In a pool robot driven by its own pump, this casing gathers 75 l/min from an impeller that runs either way and sends it out sideways as one jet of about 3 N; swirl alone turns it half a turn when the pump reverses. Heights are from the floor plate it is screwed to, which has pilots at radius 41, at 90°, 180° and 270° from the jet: the 37 mm impeller reaches 16 mm up, its shaft end and 5.5 mm nut 22.2 mm, and a socket 14.5 mm wide waits above from 22.5 to 32.5 mm. Nothing may pass radius 61 mm, no 12 mm test finger may reach the impeller through the outlet, and 30,000 a year work in shaded, chlorinated water.

Thrust sets the nozzle: 3 N from 1.25 kg/s needs 2.4 m/s, so about 520 mm² of opening. It is 27 x 20 mm. The chamber is round, 68 mm across, because a spiral would favour one direction.

Two upright vanes split the nozzle into three slots of about 8 mm, too narrow for the test finger. They start 38 mm from the axis, well clear of the impeller. The mouth ends at most 58.5 mm out, which keeps its outer corners within the 61 mm sweep.

The roof is 20 mm up inside, lower than the shaft's end. A hollow pivot on top gives shaft and nut their room, and at 14 mm outside it turns loosely in the socket. Water lubricates it.

Everything opens downward, so chamber, nozzle, vanes and pivot bore come off one core in a plain two-part mould, with 2 mm walls. Out of the sun, ABS is good enough. Three ears take the screws.

CAD program (CadQuery, mm):

```python
"""Jet head, with the pump's axis on Z and the jet along +X; the floor plate's top, from which the brief counts heights, is at Z = 138."""

import cadquery as cq

WALL, THIN, DRAFT = 2.5, 2, 1
VOLUTE_Z = 138
VOLUTE_R = 34
NOZZLE_W, NOZZLE_H, NOZZLE_X, JET_SCREW_R, JET_ANGLES = 27, 20, 58.5, 41, (90, 180, 270)
GUARD_X, GUARD_L, GUARD_T, GUARD_Y = 44, 12, 1.8, 4.8  # two vanes in the nozzle keep a finger from the impeller
PIVOT_D = 14
PIVOT_Z = 168
CLEAR = 3.2


def volute_plan(wall, reach):
    """The jet head from above: a round chamber and one radial nozzle."""
    return (
        cq.Sketch()
        .circle(VOLUTE_R + wall)
        .push([(reach / 2, 0)])
        .rect(reach, NOZZLE_W + 2 * wall)
        .reset()
        .clean()
        .vertices("<X")
        .fillet(8 - wall)
        .reset()
    )


def at_jet_screws(radius):
    """The places of the jet head's screws, moved to the given radius."""
    return cq.Workplane("XY", origin=(0, 0, VOLUTE_Z)).polarArray(
        radius, JET_ANGLES[0], JET_ANGLES[-1] - JET_ANGLES[0], len(JET_ANGLES)
    )


ceiling = VOLUTE_Z + NOZZLE_H
base = cq.Workplane("XY", origin=(0, 0, VOLUTE_Z))

shell = base.placeSketch(volute_plan(THIN, NOZZLE_X)).extrude(NOZZLE_H + THIN, taper=DRAFT)
jet_ears = at_jet_screws(JET_SCREW_R - 3).slot2D(6 + 8, 8).extrude(WALL, taper=3)
pivot = (
    cq.Workplane("XZ")
    .polyline([
        (0, ceiling),
        (PIVOT_D / 2 + 0.05, ceiling),
        (PIVOT_D / 2 - 0.1, PIVOT_Z - 0.6),
        (PIVOT_D / 2 - 0.7, PIVOT_Z),
        (0, PIVOT_Z),
    ])
    .close()
    .revolve(360, (0, 0, 0), (0, 1, 0))
)
chamber = base.placeSketch(volute_plan(0, NOZZLE_X + 5)).extrude(NOZZLE_H, taper=DRAFT)
pivot_bore = (
    cq.Workplane("XY", origin=(0, 0, ceiling))
    .circle(PIVOT_D / 2 - THIN)
    .extrude(PIVOT_Z - THIN - ceiling, taper=DRAFT)
)
head = shell.union(jet_ears).union(pivot).cut(chamber).cut(pivot_bore)

# the vanes hang from the ceiling and narrow downward
vane = (
    cq.Workplane(cq.Plane(origin=(0, 0, ceiling), xDir=(1, 0, 0), normal=(0, 0, -1)))
    .placeSketch(cq.Sketch().rect(GUARD_L, GUARD_T).vertices().fillet(0.6).reset())
    .extrude(ceiling - (VOLUTE_Z + 0.5), taper=0.6)
)
for y in (-GUARD_Y, GUARD_Y):
    head = head.union(vane.translate((GUARD_X, y, 0)))

nozzle_end = (
    cq.Workplane("XZ")
    .polyline([
        (NOZZLE_X + 0.5, VOLUTE_Z - 1),
        (NOZZLE_X + 9, VOLUTE_Z - 1),
        (NOZZLE_X + 9, PIVOT_Z),
        (NOZZLE_X - 2.5, PIVOT_Z),
    ])
    .close()
    .extrude(20, both=True)
)
screw_holes = at_jet_screws(JET_SCREW_R).circle(CLEAR / 2).extrude(WALL)

result = head.cut(nozzle_end).cut(screw_holes)
```
